Between the column of a delivery robot and the screen on top there is a bracket, a camera and a bundle of cables. This piece hides them and holds the camera's window.

From the centre of the column's top end, with the front at negative y:
- Column outline 158 x 56 mm, corners R5.
- Screen housing: 205 x 160 mm, back face 40 mm behind a centre at y = -29, z = 128, tilted back 20 degrees. From that centre its four sides draw in by 1.5 degrees toward the back, and the back's edges are rounded R8. It is fitted after this piece, from the front.
- Camera at y = 4, z = 34, looking forward and 20 degrees down.
- Window: a flat pane 124 x 25 x 1.5 mm, square to the camera's view.
- Bracket threads, M3, on both sides at y = 12, z = 14, 76 mm out.
- It carries no load but its own weight. 800 a year.

The camera's angle sets the form. The piece begins with the column's own outline, so the two read as one, and its front then leans out by 20 degrees. That puts the pane square to the view and widens the inside toward the screen.

PC-ABS, injection-moulded with a 2.5 mm wall, suits a light cover of this shape. Because every wall leans outward, the core draws out at the top.

The top is cut to the tilted housing with 0.3 mm of room, leaving a low front and a taller back that closes the view from behind.

The pane lies flush in a seat 1.5 mm deep. A smaller opening, 112 x 21 mm, leaves a ledge for the bond. One 3.4 mm hole in each side takes the screws to the bracket; slides form these and the seat.

The model, in build123d:

```python
"""Pod."""

import math
from build123d import *

DRAFT = 0.6
MAST_W, MAST_D, MAST_R, MAST_WALL, MAST_Y, MAST_TOP = 158, 56, 5, 2.5, -319, 985
TILT = 20
HEAD_W = 205
HEAD_H = 160
HEAD_BACK = 40
HEAD_DRAFT = 1.5
HEAD_Y, HEAD_Z = -348, 1113  # middle of the head's parting
POD_WINDOW_W, POD_WINDOW_H, POD_WINDOW_T, POD_WINDOW_V, POD_TOP = 124, 25, 1.5, 22, 1150
POD_SCREW = (12, 14)
CLEAR = {3: 3.4, 4: 4.5, 5: 5.5, 6: 6.6, 8: 9}  # ISO 273 medium
UP = (Align.CENTER, Align.CENTER, Align.MIN)
SLOPE, HEAD_SLOPE = math.tan(math.radians(DRAFT)), math.tan(math.radians(HEAD_DRAFT))
HEAD = Location((0, HEAD_Y, HEAD_Z), (90 - TILT, 0, 0))
MAST_END = Pos(0, MAST_Y, MAST_TOP)
HEAD_ON_MAST = MAST_END.inverse() * HEAD
POD_FACE = Location((0, -MAST_D / 2, 0), (90 + TILT, 0, 0)) * Pos(0, POD_WINDOW_V)


def pad(w, h, r=0, at=(0, 0, 0)):
    """A rectangle with round corners, as a section for lofts."""
    with BuildSketch(Plane(at)) as section:
        RectangleRounded(w, h, r) if r else Rectangle(w, h)
    return section.sketch


def shape(points, r=0):
    """A closed outline through points, its corners rounded by r."""
    with BuildSketch() as outline:
        with BuildLine():
            Polyline(*points, close=True)
        make_face()
        if r:
            fillet(outline.vertices(), r)
    return outline.sketch


def rods(d, places, z0, z1, frame=Location()):
    """Round bars along the frame's z: bosses when added, holes when subtracted."""
    with BuildPart() as bars:
        with Locations(*[frame * Pos(x, y, z0) for x, y in places]):
            Cylinder(d / 2, z1 - z0, align=UP)
    return bars.part


CUT = Mode.SUBTRACT
ACROSS = Location(Plane.YZ)  # rods along x, placed by (y, z)


def pod_form(inset):
    """Goes on from the mast's outline; the front leans out so that the camera looks down."""
    lean = math.tan(math.radians(TILT))
    with BuildPart() as form:
        for z in (-inset, POD_TOP - MAST_TOP + inset):
            front, back = -MAST_D / 2 - lean * z + inset * math.hypot(1, lean), MAST_D / 2 + SLOPE * z - inset
            with BuildSketch(Plane((0, (front + back) / 2, z))):
                RectangleRounded(MAST_W + 2 * (SLOPE * z - inset), back - front, MAST_R - inset)
        loft(ruled=True)
    return form.part


def head_cradle():
    """The room that the head takes out of the pod."""
    low, back = -HEAD_H / 2 - 0.3, -HEAD_BACK - 0.3
    with BuildPart() as cradle:
        with BuildSketch(Plane(HEAD_ON_MAST * ACROSS)):
            add(shape([(low - back * HEAD_SLOPE, back), (HEAD_H, back), (HEAD_H, 150), (low - 150 * HEAD_SLOPE, 150)], 8.3))
        extrude(amount=HEAD_W, both=True)
    return cradle.part


def pod_window_tool():
    """The window's seat and the opening behind it, both drawn straight forward."""
    with BuildPart() as window:
        for w, h, v, deep in ((POD_WINDOW_W + 0.4, POD_WINDOW_H + 1, -0.3, POD_WINDOW_T), (POD_WINDOW_W - 12, POD_WINDOW_H - 4, -1, MAST_WALL + 1)):
            loft([Pos(0, -ahead) * POD_FACE * pad(w + ahead / 30, h + ahead / 30, 2 + ahead / 60, (0, v, -deep)) for ahead in (0, 120)], ruled=True)
    return window.part


with BuildPart() as pod:
    add(pod_form(0))
    add(pod_form(MAST_WALL), mode=CUT)
    add(head_cradle(), mode=CUT)
    add(pod_window_tool(), mode=CUT)
    add(rods(CLEAR[3], [POD_SCREW], -MAST_W, MAST_W, ACROSS), mode=CUT)

result = pod.part
```
